The front half of a delivery robot's body needs a smooth skin between its wheels. Datum: floor level midway between the wheels, x left, y rear.

- The base plate, 602 × 907 mm with rounded ends, lies 25 to 31 high and backs the skin.
- Eight M4 pillars end 174 high at (±68, -418), (±200, -388), (±268, -285), (±268, -145). The top cover lies on the skin at 177 and shares their screws.
- Wheel liners of radius 98 are centred at y = 0, 95 high. An M4 screw at y = -128, 42 high, holds each one's front foot and passes through the skin.
- A dark panel with a lamp at each end crosses the front, from 75 to 159.5 high; the rims are 1.5 thick and must sit flush. Two cameras look out through the panel at x = ±110, 151 high, in recesses that reach almost to its top edge.
- A stop button's well, 60 × 40, sits on the left corner, 88 high. A power button needs 30 mm at (226, -358).
- A rubber bumper is bonded on from 30 to 54 high. A switch strip lies behind it, whose lead comes in through the skin at x = 50, 42 high.

People's feet and carts knock it. 500 a year.

The skin has ledges, rebates and curved corners, so it is injection moulded in ABS with a 3 mm wall, then painted. The wall leans in by 2.3 mm over 134 mm, and this 1° serves as draft. The shell lies diagonally in the mould, where two slides form the wall and its openings.

Round the panel and lamps runs a rebate 1.6 mm deep with a 3 mm ledge. That leaves 0.1 mm for glue and brings the rims flush. The ledge is left out along most of the panel's top edge.

A wall that ended at the 162 mm shoulder would leave only 2.5 mm above this window. Across the middle it therefore rises to 170 mm. One rib behind the panel ties that brow to the skirt.

The skirt hangs 0.4 mm outside the base plate, which stops it when the bumper is hit. Both corners are hollowed by up to 1.7 mm, and the wall follows inside, so that at least 2.5 mm is left. With the same inner face, a hollow 1.2 mm deeper at its top would thin the wall there to 1.3 mm. That has a fifth of the full wall's bending strength, at a corner which carts knock; 2.5 mm has seven tenths. The stop button's well seats in the left hollow, so its designer is asked to bring its seat out to match, by 1.0 mm at the top and nothing at the foot.

The model, in CadQuery:

```python
"""Front shell."""

import math
import cadquery as cq

BODY_W, BODY_L, END_R, CORNER_R = 609, 914, 900, 170
CORNER = (BODY_W / 2 - CORNER_R, BODY_L / 2 - END_R + math.sqrt((END_R - CORNER_R) ** 2 - (BODY_W / 2 - CORNER_R) ** 2))
WALL = 3
ROOT_R = 1.3
SKIRT_Z, SHOULDER_Z, BROW_Z, LEDGE_Z = 28, 162, 170, 177
LEAN, SHOULDER_IN, LEDGE_IN, FACET = 2.3, 26, 44, (3.2, 2)
BROW_TOP_X, BROW_FOOT_X = 165, 205
PANEL_Z, LAMP_Z, WINDOW_TOP = 75, 139, 159.5
BEVEL = (3.5, 1.1)
REBATE = 1.6
LEDGE = 3
SCOOP_R, SCOOP_DEPTH, SCOOP_Z, SCOOP_ANGLE = 194, 2.0, (58, 122), 36
CUP = (60, 40)
CUP_Z = 88
ARCH_Z = 95
ARCH_R = 98
ARCH_X = 240
ARCH_SCREW = (128, 42)
BUMPER_Z = (30, 54)
COVER_SCREWS = [(s * x, -y) for x, y in ((68, 418), (200, 388), (268, 285), (268, 145)) for s in (1, -1)]
BUTTON_AT = (226, -358)
STRIP_LEAD_X = 50


def plan(width, length, end_r, corner_r):
    """Straight sides, crowned ends and round corners."""
    x = width / 2 - corner_r
    y = length / 2 - end_r + math.sqrt((end_r - corner_r) ** 2 - x ** 2)
    meet = (x * end_r / (end_r - corner_r), y + corner_r * math.sqrt(1 - (x / (end_r - corner_r)) ** 2))
    outline = cq.Workplane("XY").moveTo(width / 2, -y)
    for s in (1, -1):
        outline = (
            outline.lineTo(s * width / 2, s * y)
            .radiusArc((s * meet[0], s * meet[1]), -corner_r)
            .threePointArc((0, s * length / 2), (-s * meet[0], s * meet[1]))
            .radiusArc((-s * width / 2, s * y), -corner_r)
        )
    return outline.close().val()


def body_plan(inset):
    return plan(BODY_W - 2 * inset, BODY_L - 2 * inset, END_R - inset, CORNER_R - inset)


def ruled(wires):
    return cq.Workplane(obj=cq.Solid.makeLoft(wires, True))


def hull(rows):
    """The body's plan, lofted through rows of (inset, height)."""
    return ruled([body_plan(inset).moved(cq.Location((0, 0, z))) for inset, z in rows])


def lean(z):
    """How far the shell's wall has leant in at this height."""
    return LEAN * (z - SKIRT_Z) / (SHOULDER_Z - SKIRT_Z)


def rounded_at(shape, z, radius):
    """The shape with the edges that lie level at this height rounded."""
    return shape.edges().filter(lambda e: all(abs(e.positionAt(k).z - z) < 0.01 for k in (0, 0.5, 1))).fillet(radius)


def wall_hull(inset, low, high):
    return hull([(inset + lean(low), low), (inset + lean(high), high)])


def holes(points, d, low, high):
    return cq.Workplane("XY", origin=(0, 0, low)).pushPoints(points).circle(d / 2).extrude(high - low)


CLEAR = {3: 3.4, 4: 4.5, 5: 5.5, 6: 6.6, 8: 9}


def at_corner(shape):
    """The shape moved to the left front corner's centre, its -y pointing out along the diagonal."""
    return shape.rotate((0, 0, 0), (0, 0, 1), 45).translate((CORNER[0], -CORNER[1], 0))


def brow(wall):
    """The front wall stands higher over the dark panel."""
    rise = hull([(wall + lean(150), 150), (wall + lean(BROW_Z - wall), BROW_Z - wall), (SHOULDER_IN + wall / 3, LEDGE_Z - wall)])
    if wall:
        rise = rounded_at(rise, BROW_Z - wall, ROOT_R)
    half = [(BROW_FOOT_X, 155 - wall), (BROW_FOOT_X, SHOULDER_Z - wall), (BROW_TOP_X - 40, BROW_Z + 9 - wall)]
    return (
        cq.Workplane("XZ", origin=(0, -CORNER[1], 0))
        .polyline(half + [(-x, z) for x, z in half[::-1]])
        .close()
        .extrude(BODY_L / 2)
        .intersect(rise)
    )


def scoop_floor(top, wall=0.0):
    """The cone on which the front left corner is hollowed, or its back, a wall further in; above the hollow it runs on nearly upright."""
    low, high = SCOOP_Z
    d = 2 * (SCOOP_R - wall)
    away, turn = CORNER_R - lean(low) + 0.3 - SCOOP_R, math.radians(SCOOP_ANGLE)
    slope = 2 * (SCOOP_DEPTH + lean(high) - lean(low)) / (high - low)
    neck = d - slope * (high - low)
    profile = [(0, 40), (d + slope * (low - 40), 40), (neck, high), (neck - 0.03 * (top - high), top), (0, top)]
    return (
        cq.Workplane("XZ")
        .polyline([(across / 2, z) for across, z in profile])
        .close()
        .revolve(360, (0, 0, 0), (0, 1, 0))
        .rotate((0, 0, 0), (0, 0, 1), 135)
        .translate((CORNER[0] + away * math.sin(turn), -CORNER[1] - away * math.cos(turn), 0))
    )


def scoop():
    """What the hollow under the left lamp takes from the wall: crisp at its top and front, running out behind and below."""
    low, high = SCOOP_Z
    rims = []
    for out, grow in ((140, 0), (175, 9)):
        points = [(-68 - grow, low - 10), (110, low - 10), (110, high - 6 + grow), (-52 - grow, high - 6 + grow)]
        rim = cq.Wire.makePolygon([(x, -out, z) for x, z in points], close=True)
        rims.append(rim.fillet2D(8 + grow, [v for v in rim.Vertices() if v.X < 0 and v.Z > low]))
    return at_corner(ruled(rims)).cut(scoop_floor(LEDGE_Z))


def shell_body():
    """The outer skin, solid."""
    hollow = scoop()
    return (
        hull([(0, SKIRT_Z), (lean(SHOULDER_Z - FACET[1]), SHOULDER_Z - FACET[1]), (LEAN + FACET[0], SHOULDER_Z + FACET[1]), (SHOULDER_IN, LEDGE_Z)])
        .union(brow(0))
        .cut(hollow)
        .cut(hollow.mirror("YZ"))
    )


def shell_room():
    """What the core of the mould fills."""
    knee = SHOULDER_Z - 2
    room = rounded_at(hull([(WALL + lean(SKIRT_Z - 5), SKIRT_Z - 5), (WALL + lean(knee), knee), (SHOULDER_IN + 1, LEDGE_Z - WALL)]), knee, ROOT_R)
    pad = (  # the wall follows the hollow
        cq.Workplane("XZ", origin=(0, -CORNER[1] - 5, 0))
        .polyline([(196, 45), (320, 45), (320, LEDGE_Z), (193, LEDGE_Z)])
        .close()
        .extrude(200)
        .cut(scoop_floor(LEDGE_Z + 1, WALL - 0.5))
    )
    return room.union(brow(WALL)).cut(pad).cut(pad.mirror("YZ"))


def arch(x, radius, length):
    """A wheel arch from x outwards: a half round on two legs that spread a little."""
    return (
        cq.Workplane("YZ", origin=(x, 0, 0))
        .moveTo(-radius, ARCH_Z)
        .threePointArc((0, ARCH_Z + radius), (radius, ARCH_Z))
        .lineTo(radius + 1.5, 10)
        .lineTo(-radius - 1.5, 10)
        .close()
        .extrude(length)
    )


def arch_openings():
    """The wheel openings, and the slots that pass over the arch screws."""
    y, z = ARCH_SCREW
    slots = (
        cq.Workplane("YZ", origin=(BODY_W / 2 - 10, 0, 0))
        .placeSketch(cq.Sketch().push([(y, z - 12), (-y, z - 12)]).trapezoid(10, 40, 88))
        .extrude(20)
    )
    return arch(ARCH_X - 5, ARCH_R + 0.2, 90).union(slots).mirror("YZ", union=True)


def front_window(ledge=0.0):
    """The left half of the opening for the dark panel and the lamp, in the corner's frame; over the cameras it has no ledge."""
    points = [(-250, PANEL_Z), (-91, PANEL_Z), (-74, LAMP_Z), (82, LAMP_Z), (96, WINDOW_TOP), (-250, WINDOW_TOP)]
    outline = cq.Wire.makePolygon([(x, 0, z) for x, z in points], close=True)
    outline = outline.fillet2D(9, [v for v in outline.Vertices() if -100 < v.X < -70])
    window = cq.Workplane("XZ").newObject([outline]).toPending()
    if not ledge:
        return window.extrude(220)
    cameras = cq.Workplane("XZ").center(-90 - 150 / 2, WINDOW_TOP - 20 / 2).rect(150, 20).extrude(220)
    return window.offset2D(-ledge, "intersection").extrude(220).union(cameras)


def across(left):
    """A shape in the left front corner's frame, and its mirror image, joined in the middle."""
    side = cq.Workplane("XY", origin=(0, -600, 0)).box(400, 600, 300, centered=False)
    return at_corner(left).intersect(side).mirror("YZ", union=True)


def behind(depth):
    """All that lies deeper than this under the wall's face, round the windows."""
    return wall_hull(depth, PANEL_Z - 15, WINDOW_TOP + 15)


def corner_slot(width, height, z):
    return cq.Workplane("XZ", origin=(0, -100, z)).slot2D(width, height).extrude(220)


def bare_shell():
    """One U of the body between the wheel arches, drawn at the front."""
    lead = (  # the switch strip's lead comes in behind the bumper
        cq.Workplane("XZ", origin=(STRIP_LEAD_X, 12 - BODY_L / 2, BUMPER_Z[0]))
        .placeSketch(cq.Sketch().trapezoid(10, 34, 88))
        .extrude(15)
    )
    return (
        shell_body()
        .cut(shell_room())
        .cut(hull([(LEDGE_IN, LEDGE_Z - 10), (LEDGE_IN, LEDGE_Z + 1)]))
        .cut(arch_openings())
        .cut(lead)
        .cut(holes(COVER_SCREWS, CLEAR[4], LEDGE_Z - 5, LEDGE_Z + 1))
        .cut(holes([BUTTON_AT], 30, LEDGE_Z - 5, LEDGE_Z + 1))
        .solids("<Y")
    )


def mullion():
    """A rib behind the dark panel: it ties the brow to the skirt, and leads the melt down."""
    side = [(2, 40), (2, PANEL_Z + LEDGE), (WALL + 0.3, PANEL_Z + LEDGE), (WALL + 0.3, WINDOW_TOP + 2), (1.5, WINDOW_TOP + 4), (1.5, BROW_Z - 2), (12, BROW_Z), (10, 50)]
    front = (
        cq.Workplane("XZ", origin=(0, 30 - BODY_L / 2, 0))
        .polyline([(-0.8, 38), (0.8, 38), (2, LEDGE_Z), (-2, LEDGE_Z)])
        .close()
        .extrude(30)
    )
    return (
        cq.Workplane("YZ")
        .polyline([(inset + lean(z) - BODY_L / 2, z) for inset, z in side])
        .close()
        .extrude(4, both=True)
        .intersect(front)
    )


def bevelled(shell, window):
    """The edges that run below and beside a window on the wall's face."""
    under, opening = behind(REBATE / 2).val(), window.val()

    def on_face(edge):
        at = edge.positionAt(0.5)
        return (
            PANEL_Z - 0.1 < at.z < WINDOW_TOP - 0.1
            and opening.distance(cq.Vertex.makeVertex(at.x, at.y, at.z)) < 0.01
            and not any(under.isInside(edge.positionAt(k)) for k in (0, 1))
        )

    return shell.edges().filter(on_face)


def make_front_shell():
    window = across(front_window())
    shell = bare_shell().cut(window.cut(behind(REBATE)))
    return (
        bevelled(shell, window)
        .chamfer(*BEVEL)
        .cut(across(front_window(LEDGE)))
        .cut(at_corner(corner_slot(*CUP, CUP_Z)))
        .union(mullion())
    )


result = make_front_shell()
```
